Design the stand for a satellite receiver on the rear deck of a survey drone. The receiver is a 33 g disc about 60 mm wide, with a flat patch 40 mm across in the middle of its underside. It must sit level, although the deck slopes down toward the tail by five to six degrees, and its rim mustn't touch the deck.

The deck is foam. It has a round recess 30.2 mm across with a level floor, about 4 mm below the surface at the centre. A lead comes up through an 11 mm hole in the middle of that floor. The plug on the lead measures 8.75 x 4.15 mm and has to pass through your part. Loads are only the receiver's own weight, vibration and air at 20 m/s. It lives outdoors in dry weather. Quantity: 500 a year.

The recess has a level floor, so a plain round post with parallel ends keeps the receiver level. At 500 a year, a piece this small can be printed in PETG without a mould.

The post is 30 mm across where it drops into the recess and 13 mm high. That lifts the receiver about 9 mm above the deck at the centre, enough for the 60 mm disc to clear the rising deck ahead of it. The top flares to 36 mm, which gives a broad glue face inside the receiver's 40 mm flat patch.

The plug is 9.7 mm across its corners, so the hole in the 3 mm top is 11 mm. Below it the bore opens to 22 mm and leaves a 4 mm wall. The post prints upside down on its top face. The flare then narrows as it rises and the bore stays open, so no supports are needed.

The model, in FreeCAD:

```python
"""Puck post."""

import FreeCAD as App
import Part
from FreeCAD import Vector

LEAD_HOLE = 11
POST_D = 30
POST_H = 13


def turned(points):
    """A profile of (radius, z) for revolve."""
    corners = [Vector(x, 0, z) for x, z in points]
    return Part.Face(Part.makePolygon(corners + corners[:1]))


r = POST_D / 2
post = turned([
    (r - 4, 0),
    (r, 0),
    (r, POST_H - 5),
    (r + 3, POST_H - 2),
    (r + 3, POST_H),
    (LEAD_HOLE / 2, POST_H),
    (LEAD_HOLE / 2, POST_H - 3),
    (r - 4, POST_H - 3),
]).revolve(Vector(0, 0, 0), Vector(0, 0, 1), 360)

result = post
Part.show(result)
```
